It joins a pendulum's rod to its shaft at a right angle, outside the upright of a classroom robot, and turns full circles with them. From the upright's face, the 6 mm shaft stands out 19 mm with a tapped M3 cross hole at 8 mm; the 6 mm rod hangs 21.5 mm out, starts 7 mm from the shaft's axis, has its M3 cross hole at 14.5 mm and its tip at 98 mm. Ten a year are needed, each to bear 100 N pushed down on it and 25 N pulling the rod's tip away from the robot.

Both joints should come apart with a screwdriver, so each bar sits in a socket and an M3 cross screw runs through the elbow's wall into its thread. Hexagons 13 mm across flats give the screw heads a flat seat and leave 3.4 mm of wall round the bores.

I print it solid in PLA on its outer face, where the barrel's end and a flat of the leg lie in one plane. The leg's layers then run along the rod. The barrel is stressed across its layers, so I check that: 25 N × 98 mm on about 254 mm³ is under 10 MPa.

The barrel is 27 mm long and stops 1 mm short of the upright. The leg reaches 22 mm from the axis and holds the rod over 15 mm. Printed holes aren't accurate enough for a bar without wobble, so both sockets are drilled to 6.1 mm.

The model, in CadQuery:

```python
"""Elbow. The origin lies on the shaft's axis in the outer face; z runs toward the upright, the leg along +y, and +x is the robot's front.
ELBOW_Y and SHAFT_SCREW_Y are measured along the shaft from the robot's middle, with the upright's face at -BODY_W / 2 = -58."""

import math
import cadquery as cq

BODY_W = 116
M3_CLEAR = 3.4
EDGE = 0.4  # lead-ins of the sockets
ELBOW_AF, ELBOW_L, ELBOW_LEG, ELBOW_GAP = 13, 27, 22, 1
ELBOW_BORE = 6.1  # drilled after printing
ELBOW_Y = -BODY_W / 2 - ELBOW_GAP - ELBOW_L  # outer face
SHAFT_SCREW_Y, SHAFT_SCREW_ANGLE = -66, -30  # cross screw on the barrel's lower front facet
ROD_SCREW_DROP, ROD_SCREW_ANGLE = 14.5, 150  # cross screw on the leg's inner rear facet
ROD_TOP = 7
ROD_SOCKET = ELBOW_LEG - ROD_TOP + 0.5
SHAFT_SCREW_WAY = (math.cos(math.radians(SHAFT_SCREW_ANGLE)), -math.sin(math.radians(SHAFT_SCREW_ANGLE)), 0)
ROD_SCREW_WAY = (math.cos(math.radians(ROD_SCREW_ANGLE)), 0, math.sin(math.radians(ROD_SCREW_ANGLE)))
SHAFT_SCREW_PLANE = cq.Plane((0, 0, SHAFT_SCREW_Y - ELBOW_Y), normal=SHAFT_SCREW_WAY)
ROD_SCREW_PLANE = cq.Plane((0, ROD_SCREW_DROP, ELBOW_AF / 2), normal=ROD_SCREW_WAY)

corners = ELBOW_AF / math.cos(math.radians(30))  # across the hexagon's corners
leg_end = cq.Plane((0, ELBOW_LEG, ELBOW_AF / 2), (1, 0, 0), (0, 1, 0))
leg = cq.Workplane(leg_end).polygon(6, corners).extrude(-ELBOW_LEG)
rod_socket = (
    cq.Workplane("XY", origin=(0, ELBOW_LEG, ELBOW_AF / 2))
    .polyline([
        (0, 0),
        (ELBOW_BORE / 2 + EDGE, 0),
        (ELBOW_BORE / 2, -EDGE),
        (ELBOW_BORE / 2, -ROD_SOCKET),
        (0, -ROD_SOCKET - ELBOW_BORE / 2 / math.tan(math.radians(59))),  # the drill's point
    ])
    .close()
    .revolve(360, (0, 0), (0, 1))
)

elbow = (
    cq.Workplane("XY")
    .polygon(6, corners)
    .extrude(ELBOW_L)
    .union(leg)
    .faces(">Z")
    .workplane(origin=(0, 0, 0))
    .cskHole(ELBOW_BORE, ELBOW_BORE + 2 * EDGE, 90)
    .cut(rod_socket)
)
for plane in (SHAFT_SCREW_PLANE, ROD_SCREW_PLANE):
    elbow = elbow.cut(cq.Workplane(plane).circle(M3_CLEAR / 2).extrude(ELBOW_AF))

result = elbow
```
